This is one of two fixed uprights of a three-stage lift mast, 240 a year. Heights are from its foot; depth is inward from its outer face.

Inside it runs a 117 mm roller on the next stage, from 88 mm up to 2,688. The roller bears forward and back, and a small side roller on it presses outward. The next stage's upright begins at 53 mm depth; two bars on its back reach out to 23 mm depth, up to 57 mm either side of the middle. Near the top, at 3,198 mm, our upright carries a fixed roller on its inner side: 70 mm hub on a shim picked from 0.5 to 4 mm, one M20 countersunk screw from outside, and two pressed 10 mm dowels, 26 mm above and below the screw. At 2,151 mm a pad is screwed on outside by three M8, in the middle and 45 mm to each side.

The next stage's head comes down to 3,259 mm. At full lift the rollers put 6 kN m into each upright. It is welded into a frame that will warp a little.

A roller that is guided on three sides asks for a channel. I take a rolled S355 section, 150 × 50 × 16 mm, sawn to 3,253 mm, 6 mm under the moving head. Between its flanges are 118 mm, so the 117 mm roller runs with little play, and the web is the track for the side roller. The flanges end 3 mm short of the next stage.

Lengthwise bending is worst at the pad, where three holes weaken the web: 6 kN m / 118,500 mm³ = 51 MPa.

The flange is stressed more, where the moving roller bears on it. At full lift the two rollers are 3,198 − 2,688 = 510 mm apart, so each presses with 6 kN m / 0.51 m = 11.8 kN, about 18 mm out from the web. Spread at 45° over 36 mm of the flange's root, that gives 11.8 kN × 18 mm / (36 mm × (16 mm)² / 6) = 138 MPa. Even added to the 51 MPa it makes 189 MPa, of the steel's 355.

The frame is welded and straightened first, and only then is the web drilled and reamed for the roller, so the roller's height and its place fore and aft don't follow the warp. Its depth still follows the web, and the shim under its hub makes up for that. The countersink is on the outside, where the screw's head lies flush. The dowel holes are 9.97 mm for a press fit. The three pad holes are M8 threads in the 16 mm web. The track is masked from paint.

The model, in build123d:

```python
"""Outer upright."""

import math
from build123d import *

RIGHT = (1, 0, 0)
UP = (0, 0, 1)
CLEAR = {3: 3.4, 4: 4.5, 5: 5.5, 6: 6.6, 8: 9, 10: 11, 12: 13.5, 16: 17.5, 20: 22}
CHANNEL_W = 150
CHANNEL_H = 50
CHANNEL_T = 16
TRACK = CHANNEL_W - 2 * CHANNEL_T
ROLLER_HEAD = 36
SHIM_T = 2
DOWEL_SEAT = 9.97
ROLLER_DOWELS = [(26, 0), (-26, 0)]
PLATE_T = 25
BASE_Z = 60
BASE_T = 20
BASE_TOP = BASE_Z + BASE_T
FOOT_Z = BASE_TOP + SHIM_T
OUTER_Z = FOOT_Z + PLATE_T
OUTER_TOP = 3360
HEAD_ROLLER_Z = 3305
PAD_SCREW_Y = (-45, 0, 45)
PAD_SCREW_Z = 2258


def path(corners, closed=False):
    """Lines and arcs through corners (x, y) or (x, y, radius)."""
    points, runs = [Vector(c[0], c[1]) for c in corners], []
    for k, (corner, p) in enumerate(zip(corners, points)):
        if len(corner) < 3 or not corner[2]:
            runs.append((p, None, p))
            continue
        a, b = (points[k - 1] - p).normalized(), (points[(k + 1) % len(points)] - p).normalized()
        half, r = math.radians(a.get_angle(b)) / 2, corner[2]
        runs.append((p + a * (r / math.tan(half)), p + (a + b).normalized() * (r / math.sin(half) - r), p + b * (r / math.tan(half))))
    edges = []
    for (start, middle, end), after in zip(runs, runs[1:] + (runs[:1] if closed else [])):
        if middle is not None:
            edges.append(Edge.make_three_point_arc(start, middle, end))
        if (after[0] - end).length > 1e-6:
            edges.append(Edge.make_line(end, after[0]))
    return edges


def upward(edges):
    face = Face(Wire(edges))
    return face if face.normal_at().Z > 0 else -face


def outline(corners, *windows):
    """A face from its corners, less its windows."""
    face = upward(path(corners, True))
    return face.cut(*(upward(path(w, True)) for w in windows)).faces()[0] if windows else face


def turned(profile):
    """The half section (radius, z) of a round piece."""
    return Plane.XZ * outline(profile)


def aim(at, way, x=None):
    """A place whose z points along way."""
    return Plane(origin=at, z_dir=way, x_dir=x).location


def boss(d, length, *places, mode=Mode.ADD):
    """Cylinders that rise from each place along its z."""
    with Locations(*(places or [Pos()])):
        Cylinder(d / 2, length, align=(Align.CENTER, Align.CENTER, Align.MIN), mode=mode)


def sunk(d, depth, *places):
    """Holes that go into the face at each place."""
    boss(d, depth + 1, *(place * Pos(0, 0, -depth) for place in places), mode=Mode.SUBTRACT)


def cut_round(profile, places):
    tool = Solid.revolve(turned(profile), 360, Axis.Z)
    add([place * tool for place in places], mode=Mode.SUBTRACT)


def countersunk(d, depth, *places):
    """Clearance holes for ISO 10642 heads, and for the rollers' DIN 7991 M20."""
    r = ROLLER_HEAD / 2 if d == 20 else 1.12 * d
    cut_round([(0, 1), (r + 1, 1), (CLEAR[d] / 2, CLEAR[d] / 2 - r), (CLEAR[d] / 2, -depth - 1), (0, -depth - 1)], places)


def channel():
    """The rolled channel: its back lies on the y axis, its flanges point to -x."""
    return outline([(0, -CHANNEL_W / 2), (0, CHANNEL_W / 2), (-CHANNEL_H, CHANNEL_W / 2), (-CHANNEL_H, TRACK / 2), (-CHANNEL_T, TRACK / 2),
                    (-CHANNEL_T, -TRACK / 2), (-CHANNEL_H, -TRACK / 2), (-CHANNEL_H, -CHANNEL_W / 2)])


def web_holes(*places):
    """A roller's screw and dowels in the web of an upright."""
    countersunk(20, CHANNEL_T, *places)
    sunk(DOWEL_SEAT, CHANNEL_T + 1, *(at * Pos(*dowel) for at in places for dowel in ROLLER_DOWELS))


with BuildPart() as p:
    extrude(channel(), amount=OUTER_TOP - OUTER_Z)
    web_holes(aim((0, 0, HEAD_ROLLER_Z - OUTER_Z), RIGHT, UP))
    sunk(8, CHANNEL_T + 1, *(aim((0, y, PAD_SCREW_Z - OUTER_Z), RIGHT) for y in PAD_SCREW_Y))

result = p.part
```
